Each time the wearer pulls a cable, this piece must push a ratchet round by one of its eight teeth, then slip back over the next.

Measure from the ratchet's axis. The pivot pin, 2.02 mm in diameter, is 7.6 mm away and parallel. The ratchet is 6.95 mm across; its gaps have round roots of 0.8 mm radius, centred 3.4 mm from the axis. Pivot and ratchet sit in a fork 3.4 mm wide, and a cross-piece of the fork begins 2 mm beyond the pin.

A spring coil sits round the pin in the middle of the fork, 3 mm outside and 1.1 mm wide. One leg must press your part toward the ratchet.

Normal torque on the ratchet is 0.06 N m. If it jams, a 100 N pull on a 14.5 mm lever puts 430 N on the tooth. It runs in grease, with some sweat. Make 300 a year.

With 430 N on a tiny nose, hardness comes first: 420 stainless, milled soft and hardened to 50 HRC.

The nose lies 6 mm from the pivot. From there it pushes some 15° inward of the tangent, so load draws it into the gap instead of lifting it out. Its 0.4 mm radius drops easily into the 0.8 mm root.

At 3.2 mm thick it leaves 0.2 mm in the fork. A hub of 1.8 mm radius clears the cross-piece by 0.2 mm, and the 2.1 mm hole turns freely on the pin.

The spring needs the same place as the hub, so a 1.4 mm slot divides the hub into two cheeks of 0.9 mm. The slot's floor, 2.1 mm from the pin's axis, clears the coil and gives the leg something to press on. The nose beyond it stays solid. In a jam the cheeks bear on the pin with 430 / (2 × 0.9 × 2), about 120 MPa.

The part in FreeCAD (millimetres):

```python
"""Pawl. The origin is on the pivot pin's axis, midway through the thickness; the nose points to +x, and the ratchet's axis lies on the +y side."""

import math
import FreeCAD as App
import Part
from FreeCAD import Vector

PAWL_L = 6
PAWL_HUB_R = 1.8
PAWL_NOSE_R = 0.4
PAWL_T = 3.2
PAWL_SLOT = 1.4
PAWL_SLOT_AT = 2.1
PAWL_SLOT_TURN = 30
PIN_HOLE = 2.1


def polar(r, angle, centre):
    return centre + Vector(r * math.cos(math.radians(angle)), r * math.sin(math.radians(angle)), 0)


def bearing_of(a, b):
    return math.degrees(math.atan2(b.y - a.y, b.x - a.x))


def belt(*wheels):
    """The face inside a belt that runs anticlockwise round wheels (centre, radius); a radius of 0 is a sharp corner."""
    runs = []
    for (a, ra), (b, rb) in zip(wheels, wheels[1:] + wheels[:1]):
        way = bearing_of(a, b) - math.degrees(math.asin((rb - ra) / a.distanceToPoint(b)))
        runs.append((polar(ra, way - 90, a), polar(rb, way - 90, b), way))
    edges = []
    for (centre, r), before, after in zip(wheels, runs[-1:] + runs[:-1], runs):
        if r:
            middle = polar(r, before[2] + (after[2] - before[2]) % 360 / 2 - 90, centre)
            edges.append(Part.Arc(before[1], middle, after[0]).toShape())
        edges.append(Part.LineSegment(after[0], after[1]).toShape())
    return Part.Face(Part.Wire(edges))


def pawl_outline():
    return belt((Vector(0, 0, 0), PAWL_HUB_R), (Vector(PAWL_L - 2, -1, 0), 0.6), (Vector(PAWL_L, 0, 0), PAWL_NOSE_R))


pawl = pawl_outline().translated(Vector(0, 0, -PAWL_T / 2)).extrude(Vector(0, 0, PAWL_T))

# slot for the spring
slot = Part.makeBox(2 * PAWL_L, 2 * PAWL_L, PAWL_SLOT, Vector(PAWL_SLOT_AT - 2 * PAWL_L, -PAWL_L, -PAWL_SLOT / 2))
slot.rotate(Vector(0, 0, 0), Vector(0, 0, 1), PAWL_SLOT_TURN)
pawl = pawl.cut(slot)

pin_hole = Part.makeCylinder(PIN_HOLE / 2, PAWL_T + 2, Vector(0, 0, -PAWL_T / 2 - 1))
pawl = pawl.cut(pin_hole)

result = pawl
Part.show(result)
```
